- Anchors one M4 screw of a ball rail in the groove of an aluminium barrel.
- Heights are from the barrel's axis, half widths from the groove's middle.
- Groove: mouth 4.8 from height 20 to 19.2. Below that, a roof slopes down at 25° to a wall at 6.2. Floor at 17.2. Corners are rounded, 0.3 at the mouth and 0.5 inside.
- A plate 2 thick lies on the barrel, with a slot 28.4 x 8.6 for this piece. The plate is to be located by it.
- The rail's foot lies at 22 and must press on the plate alone.
- The screw's tip reaches down to 17.7, and its pull is 2,500 N.
- It slides in from the barrel's end.
- Nuts follow every 60 along the groove.
- 16,000 a year.

At 16,000 a year, a small block with sloped flanks suits pressing and sintering in steel, and only the thread is cut afterwards.

The foot is 32 mm long and 11.8 wide. Its flanks match the 25° roof, so the screw centres it as it tightens. The mouth's rounded edge takes 0.17 mm of each flank's 1.1, so they bear on 2 x 0.93 x 32 = 60 mm², or 42 MPa on the aluminium. At this flat angle each side is spread with 1,250 x tan 25° = 580 N; at 45° it would be 1,250 N.

Under the mouth the foot is only 1.6 mm high, little more than two turns of M4. A neck of 28 x 8.5 mm therefore rises to 21.6 and brings the thread to 4 mm. It also stiffens the foot along its length and fills the plate's slot, which locates the plate. It ends 0.4 mm short of the rail, so the screw clamps rail, plate and barrel. A 0.5 mm fillet joins neck and foot.

The model, in FreeCAD:

```python
"""Dovetail nut."""

import math
import FreeCAD as App
import Part
from FreeCAD import Vector

M4 = 4
SIDE_FACE = 20
DOVE_INNER = 4.8
GROOVE_DEPTH, GROOVE_LAND, GROOVE_UNDERCUT, GROOVE_ANGLE = 2.8, 0.8, 1.4, 25  # between two ribs: flanks so flat that a nut hardly spreads them
ADAPTER_TOP = 22
NUT_LENGTH = 32
NUT_DROP = 0.4
NUT_TOP = ADAPTER_TOP - 0.4
NUT_NECK_LENGTH, NUT_NECK_WIDTH, NUT_FILLET = 28, 8.5, 0.5


def lean(depth, angle):
    return depth * math.tan(math.radians(angle))


def flipped(corners):
    return [(-u, v) for u, v in corners[::-1]]


def symmetric(half):
    return half + flipped(half)


def profile(section, length):
    """A length of a (y, z) section along x, about its middle."""
    points = [Vector(-length / 2, y, z) for y, z in section]
    return Part.Face(Part.makePolygon(points + points[:1])).extrude(Vector(length, 0, 0))


def slot(length, width, z):
    """A face with round ends, along x."""
    r = width / 2
    x = length / 2 - r
    return Part.Face(Part.Wire([
        Part.LineSegment(Vector(-x, -r, z), Vector(x, -r, z)).toShape(),
        Part.Arc(Vector(x, -r, z), Vector(x + r, 0, z), Vector(x, r, z)).toShape(),
        Part.LineSegment(Vector(x, r, z), Vector(-x, r, z)).toShape(),
        Part.Arc(Vector(-x, r, z), Vector(-x - r, 0, z), Vector(-x, -r, z)).toShape(),
    ]))


def dovetail_nut_blank():
    """Its flanks centre it in the groove. The long neck holds the thread, spreads the screw's pull along both flanks, and stops short of the rail."""
    flank, top = GROOVE_UNDERCUT - 0.3, SIDE_FACE - GROOVE_LAND
    nut = profile(symmetric([(DOVE_INNER + flank, SIDE_FACE - GROOVE_DEPTH + NUT_DROP), (DOVE_INNER + flank, top - lean(flank, GROOVE_ANGLE)), (DOVE_INNER, top)]), NUT_LENGTH)
    neck = slot(NUT_NECK_LENGTH, NUT_NECK_WIDTH, top).extrude(Vector(0, 0, NUT_TOP - top))
    nut = nut.fuse(neck).removeSplitter()
    # the foot of the neck, without the outer edges of the shoulder
    foot = [e for e in nut.Edges
            if abs(e.CenterOfMass.z - top) < 0.001
            and abs(e.CenterOfMass.x) < NUT_NECK_LENGTH / 2
            and abs(e.CenterOfMass.y) < NUT_NECK_WIDTH / 2 + 0.01]
    nut = nut.makeFillet(NUT_FILLET, foot)
    rim = [e for e in nut.Edges if abs(e.CenterOfMass.z - NUT_TOP) < 0.001]
    return nut.makeChamfer(0.3, rim)


result = dovetail_nut_blank().cut(Part.makeCylinder(M4 / 2, ADAPTER_TOP))
Part.show(result)
```
